This base is the floor of a compressor cabinet 1,400 mm long and 1,000 deep: its deck lies 95 mm up, and forks of 140 x 50 mm lift all 850 kg from front or rear, centred near mid-length. From the front left corner (x, y in mm), the deck takes M12 mounts at (299, 605), (299, 875), (949.5, 455), (949.5, 925); M10 vessel feet at x 244/426, y 199/381; M8 box feet at x 729/1,321, y 125/215; M8 post bolts at (65, 16), (16, 65) and their mirror images, and at x 672/728, 16 from front and rear; 8 mm hinge bushes at x 114.5/1,285.5, 9 in; 9 mm grommets at y 220/780, 12 in; and a cable at (1,198, 203), entering the right end at y 170, 42 up, with an M6 earth screw at y 56. Four channels, 89 x 984 mm, brace it underneath; workshops need 300 a year.

Up to 850 kg stands on this tray and is lifted through it. At 300 a year press tools don't pay, so it is laser-cut from 3 mm S235, folded and powder-coated. Eight holes wait for the drill until it is folded: the bends end 6 mm in, the 8 mm hinge holes reach 1 mm into them, and the 9 mm grommet holes stop only 1.5 mm short, so folding would pull them out of round.

Fork pockets of 165 x 58 mm go through the front and rear walls and leave 25 mm spare in width and 8 in height. Centred at x 408 and 1,065, they lie on either side of the centre of mass. On average each of the four pocket edges takes 850 x 9.81 / 4 = 2.1 kN, or 2,100 / (140 x 3) = 5 MPa under the fork.

The walls end in inward lips 35 mm wide, which spread the weight on the floor and seat the channels. On the end walls the lips stop 139 mm short of the corners, clear of the punch for the long walls.

The bolt holes, 10.5, 14 and 17 mm, are for clinch nuts: 3 mm of sheet would give an M8 only 2.4 turns, and nobody can hold a loose nut underneath.

The model, in FreeCAD:

```python
"""Base. A tray, deck up, with fork pockets under the centre of mass."""

import math
import FreeCAD as App
import Part
from FreeCAD import Vector

LENGTH = 1400
WIDTH = 1000
DECK, BASE_T, BASE_LIP = 95, 3, 35
FORK_X, FORK_Z, FORK_W, FORK_H = (408, 1065), 40, 165, 58
CABLE_HOLE_Y, CABLE_HOLE_D, EARTH_Y, BASE_HOLE_Z = 170, 62, 56, 42
POST = 100
POST_BOLT_IN = 16
CORNER_BOLT = 65
CENTRE_BOLT = 28
PANEL_DEPTH = 24
GAP = 3
PUNCH_ROOM = 44
PIVOT_IN = 11.5
PIVOT_DEEP = 9
BUSH_D = 8
PEG_X = 280
GROMMET_D = 9
NUT_HOLE = {4: 5.4, 6: 8.7, 8: 10.5, 10: 14, 12: 17}
VESSEL_X = 335
VESSEL_Y = 290
LEG_BOLT_R = 129
LEG_ANGLES = (45, 135, 225, 315)
HOSE_X = 125
HOUSING_L = 260
INTAKE_X = 50
FOOT_Z = 125
PORT_Z = -49
MOTOR_FEET = (318, 305)
MOTOR_FOOT_Z = 133
BELL_L = 230
MOTOR_Z = HOUSING_L + BELL_L
CRADLE_MOUNT = 235
FOOT_MOUNT = 135
AXIS_Y = 690
AIREND_X = HOSE_X - PORT_Z
CRADLE_X = AIREND_X + MOTOR_Z + MOTOR_FOOT_Z + MOTOR_FEET[1] / 2
BOX_X = 1025
BOX_W = 550
BOX_BACK = 245
BOX_FOOT_Y = 170
BOX_FOOT_HOLES = [(21, -45), (21, 45)]
PLATE_T = 2
STANDOFF = 10
PLATE_Y = BOX_BACK - STANDOFF - PLATE_T
SUPPLY_X = 1190
WIRE_LEVEL = 30
SUPPLY_HOLE = (SUPPLY_X + 8, PLATE_Y - WIRE_LEVEL)
SUPPLY_HOLE_D = 60
CORNER_HOLES = [(CORNER_BOLT, POST_BOLT_IN), (POST_BOLT_IN, CORNER_BOLT)]
CENTRE_HOLES = [(-CENTRE_BOLT, POST_BOLT_IN), (CENTRE_BOLT, POST_BOLT_IN)]
POST_BOLTS = [(px, py) for x, y in CORNER_HOLES for px in (x, LENGTH - x) for py in (y, WIDTH - y)]
POST_BOLTS += [(LENGTH / 2 + x, py) for x, y in CENTRE_HOLES for py in (y, WIDTH - y)]
PIVOTS = [(x, y) for y in (PIVOT_DEEP, WIDTH - PIVOT_DEEP) for x in (POST + GAP + PIVOT_IN, LENGTH - POST - GAP - PIVOT_IN)]
PEGS = [(x, WIDTH / 2 + side * PEG_X) for x in (PANEL_DEPTH / 2, LENGTH - PANEL_DEPTH / 2) for side in (-1, 1)]
LEG_BOLTS = [(VESSEL_X + LEG_BOLT_R * math.cos(math.radians(a)), VESSEL_Y + LEG_BOLT_R * math.sin(math.radians(a))) for a in LEG_ANGLES]
MOUNTS = [(CRADLE_X, AXIS_Y + side * CRADLE_MOUNT) for side in (-1, 1)] + [(AIREND_X + FOOT_Z, AXIS_Y + INTAKE_X + side * FOOT_MOUNT) for side in (-1, 1)]
BOX_BOLTS = [(BOX_X + side * (BOX_W / 2 + x), BOX_FOOT_Y + y) for side in (-1, 1) for x, y in BOX_FOOT_HOLES]


def block(xs, ys, zs):
    size = [abs(b - a) for a, b in (xs, ys, zs)]
    return Part.makeBox(*size, Vector(min(xs), min(ys), min(zs)))


def folded(t, radius, depth, lip, y):
    """The section of a wall with its two bends, as a face at y."""
    bend = radius + t

    def arc(r, z, start, end):
        angles = [math.radians(a) for a in (start, (start + end) / 2, end)]
        return Part.Arc(*[Vector(-bend + r * math.cos(a), y, z + r * math.sin(a)) for a in angles]).toShape()

    def lines(*points):
        return Part.makePolygon([Vector(x, y, z) for x, z in points]).Edges

    edges = [
        arc(bend, bend, -90, 0),
        *lines((0, bend), (0, depth - bend)),
        arc(bend, depth - bend, 0, 90),
        *lines((-bend, depth), (-lip, depth), (-lip, depth - t), (-bend, depth - t)),
        arc(radius, depth - bend, 90, 0),
        *lines((-t, depth - bend), (-t, bend)),
        arc(radius, bend, 0, -90),
        *lines((-bend, t), (-bend - t, t), (-bend - t, 0), (-bend, 0)),
    ]
    return Part.Face(Part.Wire(edges))


def tray_wall(length, depth, t, radius, lip, cut_back=0):
    """One wall of a tray, outside at x = 0. Its lip turns inward."""
    bend = radius + t
    half = length / 2 - bend - 0.3
    wall = folded(t, radius, depth, lip, -half).extrude(Vector(0, 2 * half, 0))
    wall = wall.fuse(block((-t, 0), (t + 0.15 - length / 2, length / 2 - t - 0.15), (bend + 0.5, depth - bend - 0.5)))
    for end in (-1, 1) if cut_back else ():
        wall = wall.cut(block((-lip, 0), (end * (length / 2 - cut_back), end * length / 2), (depth - bend - 0.5, depth)))
        wall = wall.fuse(block((-t, 0), (end * (length / 2 - cut_back + t), end * (length / 2 - t - 0.15)), (depth / 2, depth)))
    return wall.removeSplitter()


def tray(w, h, depth, t, lip):
    """A sheet w x h with its outer face on z = 0 and four walls folded up."""
    radius = t
    x, y = w / 2 - radius - t, h / 2 - radius - t
    sheet = block((-x, x), (-y, y), (0, t))
    side = tray_wall(h, depth, t, radius, lip).translated(Vector(w / 2, 0, 0))
    # these lips end short of the corners, clear of the punch for the other walls
    end = tray_wall(w, depth, t, radius, lip, depth + PUNCH_ROOM).translated(Vector(h / 2, 0, 0))
    walls = [wall.rotated(Vector(0, 0, 0), Vector(0, 0, 1), angle) for wall, angle in ((side, 0), (side, 180), (end, 90), (end, 270))]
    return sheet.multiFuse(walls).removeSplitter()


def fork_pocket(x):
    """A rectangle with round corners, extruded across the width."""
    pocket = block((x - FORK_W / 2, x + FORK_W / 2), (0, WIDTH), (FORK_Z - FORK_H / 2, FORK_Z + FORK_H / 2))
    return pocket.makeFillet(3, [e for e in pocket.Edges if e.BoundBox.YLength > WIDTH / 2])


turn = App.Rotation(Vector(1, 0, 0), 180) * App.Rotation(Vector(0, 0, 1), 90)
place = App.Placement(Vector(LENGTH / 2, WIDTH / 2, DECK), turn)
base = tray(WIDTH, LENGTH, DECK, BASE_T, BASE_LIP).transformed(place.toMatrix())

cuts = [fork_pocket(x) for x in FORK_X]
for d, y in ((CABLE_HOLE_D, CABLE_HOLE_Y), (NUT_HOLE[6], EARTH_Y)):
    cuts.append(Part.makeCylinder(d / 2, BASE_T, Vector(LENGTH - BASE_T, y, BASE_HOLE_Z), Vector(1, 0, 0)))
for d, places in ((NUT_HOLE[8], POST_BOLTS + BOX_BOLTS), (NUT_HOLE[10], LEG_BOLTS), (NUT_HOLE[12], MOUNTS), (BUSH_D, PIVOTS), (GROMMET_D, PEGS), (SUPPLY_HOLE_D + 15, [SUPPLY_HOLE])):
    for x, y in places:
        cuts.append(Part.makeCylinder(d / 2, 2 * BASE_T, Vector(x, y, DECK - 2 * BASE_T)))

result = base.cut(cuts).removeSplitter()
Part.show(result)
```
